A chain wheel sits on a tapered shaft end and must be pulled up the taper with 25 kN by one M10 screw on the axis. Design the piece between screw and wheel.

Take the wheel's outer face as zero. The shaft ends 1 mm below it and must never be touched. The wheel's bore is 28.5 mm at that face, and the face is flat out to 76 mm, but for a 6 mm wide keyway that runs out through it and reaches 17.8 mm from the axis. A cover's inner side lies 9 mm above the face; screw head included, stay at least 2 mm away from it.

The place is greased and closed, though some water may get in. The wheel comes off for chain changes, so the piece is used again. Yearly need: 800.

The screw pulls in the middle and the wheel pushes back outside a 28.5 mm hole, so this washer works as a small bridge. That calls for thickness and strong steel: 6 mm of 42CrMo4, turned from bar and zinc plated.

A 40 mm outside diameter leaves a contact ring of 619 mm² on the wheel, of which the keyway takes 22 mm², so 25 kN presses on 597 mm² with about 42 MPa.

An ordinary head on a 6 mm washer would reach the cover: even a low button head adds 5.5 mm, and there are only 9. So the washer is countersunk to 22.4 mm for a flat-headed M10, which ends flush and leaves 3 mm free. The bore is 11 mm. The underside is plain and flat, and with the shaft 1 mm lower all the pull goes into the wheel.

CAD program (CadQuery, mm):

```python
"""End washer. Countersunk for the ISO 10642 M10 that draws a chain wheel up"""

import cadquery as cq

LEAD = 0.5  # lead-in chamfer
CLEAR = {3: 3.4, 4: 4.5, 5: 5.5, 6: 6.6, 8: 9, 10: 11, 12: 13}  # clearance holes
END_WASHER_T = 6

sink = 2.24 * 10
washer = (
    cq.Workplane("XY")
    .circle(40 / 2)
    .extrude(END_WASHER_T)
    .faces(">Z")
    .edges()
    .chamfer(LEAD)
    .faces(">Z")
    .workplane()
    .cskHole(CLEAR[10], sink, 90)
)

result = washer
```
